Cover for the hatch behind a robot's elbow, where the wrist's cables come out.

- Datum: the hatch's axis, y up.
- Hatch: a round of radius 50 mm, cut off straight at y = 8, in a steel plate. Five M4 threads at radius 57, at 5°, -45°, -90°, -135° and 175°.
- Foam seal, 1.5 mm, pressed to 1.
- A motor stands above, its lower side at y = 15.1.
- Cables: four leads of Ø4.5 with moulded plugs up to Ø15. The cover must come off over them, one plug at a time.
- A bought split cable entry, 44 x 24 mm, grips the leads on the axis. Its two M4 screws stand at (±17, 0) and need threads here.
- Dust and oil mist. 400 a year.

The opening for the leads comes first. A Ø15 plug has to pass while the other three leads already lie in the hole: 15 + 4.5 = 19.5 mm one way, and three leads stacked are 13.5 the other. A window of 22 x 16 with 6 mm corners takes both, and the 44 x 24 entry covers it.

The sheet is 4 mm S235, because the entry's screws need a thread here. M4 has a pitch of 0.7, so they get more than five turns without welded nuts.

The outline is a round of radius 63, which gives the foam a 13 mm band round the hatch. Its top is cut off at y = 14: 6 mm above the hatch's edge, and 1.1 below the motor. Five 4.5 mm holes match the plate's threads. It is laser-cut flat, and only the two threads are added.

The model, in CadQuery:

```python
"""J4 cover."""

import math
import cadquery as cq

CLEARANCE = {3: 3.4, 4: 4.5, 5: 5.5, 6: 6.6, 8: 9, 10: 11, 12: 13.5, 16: 18}


def polar(r, angle):
    return r * math.cos(math.radians(angle)), r * math.sin(math.radians(angle))


J4_COVER = (63, 14)
J4_COVER_T = 4
J4_COVER_SPOTS = [polar(57, a) for a in (5, -45, -90, -135, 175)]
ENTRY_OPENING = (22, 16, 6)
ENTRY_SCREWS = [(-17, 0), (17, 0)]
ENTRY_THREADS = 4


def cut_round(r, top):
    """A round with its top cut off."""
    x = math.sqrt(r**2 - top**2)
    return (
        cq.Workplane("XY")
        .moveTo(-x, top)
        .threePointArc((0, -r), (x, top))
        .close()
        .extrude(J4_COVER_T)
        .edges("|Z")
        .fillet(4)
    )


def entry_opening(w, h, r):
    return cq.Workplane("XY").rect(w, h).extrude(J4_COVER_T).edges("|Z").fillet(r)


cover = (
    cut_round(*J4_COVER)
    .cut(entry_opening(*ENTRY_OPENING))
    .faces(">Z")
    .workplane(origin=(0, 0, 0))
    .pushPoints(J4_COVER_SPOTS)
    .hole(CLEARANCE[4])
    .faces(">Z")
    .workplane(origin=(0, 0, 0))
    .pushPoints(ENTRY_SCREWS)
    .hole(ENTRY_THREADS)
)

result = cover
```
